- Keeps fingers out of a short belt drive at the rear of a robot.
- Datum: the lower pulley's axis on a flat steel bracket. The second axis is 150 mm above it.
- Both pulleys lie 12.5 to 31.5 mm from the bracket. The belt's back runs at 21 mm radius.
- For tensioning, the lower pulley moves 2 mm up or down with four M5 cap screws, 8.5 mm heads, on a 52 mm circle around it.
- A 15 mm shaft passes out through the upper pulley.
- The bracket has M4 threads 55 and 100 mm above the datum, between the belt runs, and is 5 mm thick.
- Beside the upper axis, at ±26.5 mm, M5 screw ends stand 0.5 mm out of the bracket.
- A frame plate lies 44 mm from the lower axis on one side.
- 12 a year; no load beyond a hand's push.

Twelve covers a year do not repay a mould, so I print this one in PA12 with 2 mm walls. It is a tapered cup, 35 mm deep, that leaves 1.5 mm beyond the pulleys.

The lower end has 33 mm inside radius because of the gearbox screws. Their heads reach 26 + 4.25 + 2 = 32.25 mm at the end of the adjustment. The upper end needs only 23 mm, 2 mm outside the belt. The outside radius of 35 mm stays 9 mm clear of the frame plate.

Two 12 mm posts stand between the belt runs and carry the M4 screws. Deep counterbores leave 7 mm under the heads, so 12 mm screws fill the bracket's 5 mm thread. The shaft hole is 18 mm, a gap of 1.5 mm all round. Shallow recesses clear the bearing's screw ends.

The model, in CadQuery:

```python
"""Belt guard."""

import cadquery as cq

CLEAR = {2.5: 2.9, 3: 3.4, 4: 4.5, 5: 5.5, 6: 6.6}
CAP_HEAD = {2.5: (4.5, 2), 3: (5.5, 2.5), 4: (7, 3), 5: (8.5, 4), 6: (10, 5)}  # ISO 4762: head, key


def row(count, pitch, middle=0):
    return [middle + (k - (count - 1) / 2) * pitch for k in range(count)]


X_STAGE = 150
CROSS_SHAFT_D = 15
FLANGE_BOLTS = row(2, 53)
GUARD_SCREWS = (55, 100)
GUARD_DEPTH = 35


def body(wall):
    low, high, depth = 35 - wall, 25 - wall, GUARD_DEPTH - wall
    return (
        cq.Workplane("XY")
        .circle(low)
        .extrude(depth)
        .moveTo(0, X_STAGE)
        .circle(high)
        .extrude(depth)
        .polyline([(low, 0), (high, X_STAGE), (-high, X_STAGE), (-low, 0)])
        .close()
        .extrude(depth)
    )


screws = [(0, y) for y in GUARD_SCREWS]
studs = cq.Workplane("XY").pushPoints(screws).circle(12 / 2).extrude(GUARD_DEPTH)
bolt_heads = (
    cq.Workplane("XY")
    .pushPoints([(x, X_STAGE) for x in FLANGE_BOLTS])
    .circle(8 / 2)
    .extrude(1.5)
)

guard = (
    body(0)
    .cut(body(2))
    .union(studs)
    .faces(">Z")
    .workplane(origin=(0, 0, GUARD_DEPTH))
    .pushPoints(screws)
    .cboreHole(CLEAR[4], CAP_HEAD[4][0] + 1, GUARD_DEPTH - 7)
    .faces(">Z")
    .workplane(origin=(0, X_STAGE, GUARD_DEPTH))
    .hole(CROSS_SHAFT_D + 3, 2)
    .cut(bolt_heads)  # room for the bearing's screws
)

result = guard
```
